In an autosampler's syringe valve, this body joins a syringe below to one of three 1/16 inch tubes, to the left, the front and the right, through a vertical plug that a motor turns from above with 190 N mm. All four connections are 1/4-28 flat-bottomed; taking heights from the tubes' common plane, the syringe's seal seats 9 mm below, and the PTFE plug tapers 1 in 10 from 8 mm diameter at 5 mm below, sinks up to 1 mm as it wears, and has a flange whose underside starts 11 mm above. A wall stands 20 mm behind the plug's axis with two M3 nuts 20 mm apart, 10 mm below the plane, and higher up on it a bracket's feet leave 31 mm of width; the valve sees water, methanol, acetonitrile and ethanol at 3 bar, and 400 are made a year.

The body needs threads that last, a true taper and resistance to acetonitrile. PEEK gives all three, and it is stiff enough to keep its shape round a soft plug. I mill it from a block, with one set-up for each port, and bore the taper on the lathe.

The block is 30 mm wide, which passes between the bracket's feet, 35 mm deep and 26 mm high. Its top lies 1 mm under the plug's flange. The bore's floor is likewise 1 mm below the plug, so the plug can sink by that much and stay tight.

Each port is threaded for 5.5 mm and has its flat floor at 7 mm. At the sides that floor is 8 mm from the axis, which leaves 3.6 mm of PEEK before the plug. Passages of 1.5 mm lead on into the bore.

Two 3.8 mm holes run from front to back for long M3 screws. They pass under the side ports and beside the syringe's.

The model, in build123d:

```python
"""Selector body, placed as in the autosampler: the origin is under the middle of the housing's front, y runs to the rear and z up.
The tubes' common plane is at z = 322, and the plug's axis at x = -94, y = 336."""

from build123d import *

BULKHEAD = 356
FLAT_PORT = 7
SYRINGE_X = -94
SYRINGE_Y = 336
PORT_Z, SELECTOR_Z, SELECTOR_HALF, PLUG_FLOOR = 322, (306, 332), 15, 316
PLUG_BORE = 8
PLUG_TAPER = 0.1
PLUG_Z = (317, 338.5)
DOWN = (0, 0, -1)
LEFT = (-1, 0, 0)
RIGHT = (1, 0, 0)
FRONT = (0, -1, 0)
STAND, HANG = (Align.CENTER, Align.CENTER, Align.MIN), (Align.CENTER, Align.CENTER, Align.MAX)
CUT = Mode.SUBTRACT


def facing(way, points):
    """Places whose z points out of the work."""
    return [Plane(p, z_dir=way).location for p in points]


SELECTOR_PORTS = [facing(w, [Vector(SYRINGE_X, SYRINGE_Y, PORT_Z) + Vector(w) * SELECTOR_HALF])[0] for w in (LEFT, FRONT, RIGHT)]
SELECTOR_SCREWS = facing(FRONT, [(SYRINGE_X + x, SYRINGE_Y - SELECTOR_HALF, 312) for x in (-10, 10)])


def block(x, y, z, mode=Mode.ADD):
    with Locations((x[0], y[0], z[0])):
        Box(x[1] - x[0], y[1] - y[0], z[1] - z[0], align=Align.MIN, mode=mode)


def drill(places, d, depth=8):
    with Locations(*places):
        Cylinder(d / 2, depth, align=HANG, mode=CUT)


def plug_radius(z):
    return (PLUG_BORE + PLUG_TAPER * (z - PLUG_Z[0])) / 2


def selector_blank():  # three 1/4-28 flat-bottomed ports round a plug, a fourth for the syringe
    ports = SELECTOR_PORTS + facing(DOWN, [(SYRINGE_X, SYRINGE_Y, SELECTOR_Z[0])])
    with BuildPart() as body:
        block((SYRINGE_X - SELECTOR_HALF, SYRINGE_X + SELECTOR_HALF), (SYRINGE_Y - SELECTOR_HALF, BULKHEAD), SELECTOR_Z)
        drill([Pos(SYRINGE_X, SYRINGE_Y, SELECTOR_Z[1])], PLUG_BORE, SELECTOR_Z[1] - PLUG_FLOOR)
        drill(ports, 6.35, 5.5)
        drill(ports, 5.4, FLAT_PORT)
        drill(ports, 1.5, 12)
        drill(SELECTOR_SCREWS, 3.8, 40)
    return body.part


with BuildPart() as body:
    add(selector_blank())
    with Locations((SYRINGE_X, SYRINGE_Y, PLUG_Z[0])):
        Cone(PLUG_BORE / 2, plug_radius(SELECTOR_Z[1]), SELECTOR_Z[1] - PLUG_Z[0], align=STAND, mode=CUT)

result = body.part
```
